A diode sealed in a slim plastic barrel gives off up to 6.8 W in a body only 9 mm long. This part must carry that heat along the barrel, so that the plastic over the diode doesn't overheat. Positions are from the barrel's middle.
- Diode: 9.0 mm across, centred 5.7 mm to one side. The space round it is filled with heat-conducting silicone.
- Barrel bore: 10.4 mm at its narrowest, with a shoulder at each end, at ±22.25 mm or beyond (nominally 22.5).
- A live contact reaches 3.05 mm from the axis near one end, and the diode's bare leads bow out to 3.68 mm on either side of its body. Stay 1 mm clear of all these; at most 45 V lies between them and this part.
- It slides over the diode and its contacts from one end, and is bedded in silicone.
- No mechanical load; up to about 110 °C near the diode.
- 200,000 pieces a year.

Between a 9 mm diode and a 10.4 mm bore there is 0.7 mm a side for metal and silicone together. Pure copper makes the most of it.

I curl 0.38 mm ETP copper into a tube of 9.5 mm bore and 10.26 mm outside. That leaves 0.25 mm of silicone round the diode and 0.07 mm in the barrel at its narrowest. The section is 11.8 mm², so half the heat, 3.4 W, travels 15 mm for about 11 K.

At 44 mm long it uses nearly the whole barrel and stays 0.5 mm off each shoulder at nominal size. The live contact is 1.7 mm away. The bowed leads come closer, to 1.07 mm, which leaves only 0.07 mm to spare.

The blank is a plain rectangle, about 30.9 x 44 mm, curled from both edges in a progressive die. The seam stays open by 0.1 mm: the silicone holds the tube, so it needs no joint. Tumbling takes off the burrs.

CAD program (build123d, mm):

```python
"""Heat spreader."""

from math import cos, degrees, pi, radians, sin
from build123d import *

SPREADER_BORE, SPREADER_T, SPREADER_L, SEAM = 9.5, 0.38, 44, 0.1
SPREADER_W = pi * (SPREADER_BORE + SPREADER_T) - SEAM
STRIP = 0.46


def across(y):
    """The sketch plane across the axis at y; it extrudes toward -Y."""
    return Plane.XZ.offset(-y)


def polar(d, angle):
    return d / 2 * cos(radians(angle)), d / 2 * sin(radians(angle))


def trough(d, width, thickness=STRIP):
    """The section of a strip of that width, rolled to d about the axis and open at the top."""
    half = degrees(width / (d - thickness))
    with BuildSketch() as section:
        with BuildLine():
            arcs = [ThreePointArc([polar(size, k * half - 90) for k in (-1, 0, 1)]) for size in (d, d - 2 * thickness)]
            for end in (0, 1):
                Line(arcs[0] @ end, arcs[1] @ end)
        make_face()
    return section.sketch


with BuildPart() as spreader:
    with BuildSketch(across(SPREADER_L / 2)):
        add(trough(SPREADER_BORE + 2 * SPREADER_T, SPREADER_W, SPREADER_T))
    extrude(amount=SPREADER_L)

result = spreader.part
```
